A cover is needed for the upward-facing inlet of a vacuum pump, for shipping and for storage under vacuum.

- Datum: the flange's flat stainless seal face, 225 mm outside. Its bore is 150, with a recess 153 across and 4.5 deep at the top.
- An O-ring, 170 inside with 5.3 cord, lies in a groove 4 deep and so stands 1.3 proud.
- Eight open 11 mm bolt holes lie on a 200 circle.
- The cover must find its own centre and must not mark the seal face.
- With vacuum below, it carries 0.1 MPa over the area inside the O-ring.
- The owner takes it off with simple hand tools, even when the ring sticks.
- Height available above the datum: 86.
- 400 a year, used only on a cold pump.

Air pressure holds this cover down, so it needs no bolts. It lies loose on the O-ring, and a spigot 151.5 across drops into the 153 recess to centre it. The spigot is 4 long. Even when the cover rides 1.3 high on the unsqueezed ring, 2.7 of it stays in the recess, and under vacuum it clears the recess floor by 0.5.

Cast nylon is softer than stainless, so it does not scratch the seal face. At 400 a year it is turned from solid. The disc is 19 thick. Taken as supported at the O-ring, it is stressed to about 1.24 × 0.1 × 87² / 19² = 2.6 MPa, which is low for nylon.

The underside touches the flange only out to 212, just past the bolt holes. Beyond that a gap 2 high and 6.5 deep runs all round, where a screwdriver can break a stuck ring loose.

Nothing clamps the cover when there is no vacuum, so a pump shipped vented needs a strap over it.

CAD program (CadQuery, mm):

```python
"""Inlet cover. Lies loose on the O-ring, centred by its spigot."""

import cadquery as cq

BORE = 150
NECK_D = 164
EDGE = 0.5
INLET = dict(d=225, t=16, bore=BORE, pipe=NECK_D, circle=200, holes=8, hole=11, ring=170, cord=5.3, wide=7, deep=4)
COVER_T, COVER_SEAT_D, PRY_GAP = 19, 212, 2
SPIGOT_D, SPIGOT_H = 151.5, 4

cover = (
    cq.Workplane("XY", origin=(0, 0, PRY_GAP))
    .circle(INLET["d"] / 2)
    .extrude(COVER_T - PRY_GAP)
    .edges("%CIRCLE")
    .chamfer(EDGE)
)
seat = cq.Workplane("XY").circle(COVER_SEAT_D / 2).extrude(PRY_GAP)
spigot = (
    cq.Workplane("XY")
    .circle(SPIGOT_D / 2)
    .extrude(-SPIGOT_H)
    .faces("<Z")
    .edges()
    .chamfer(EDGE)
)

result = cover.union(seat).union(spigot)
```
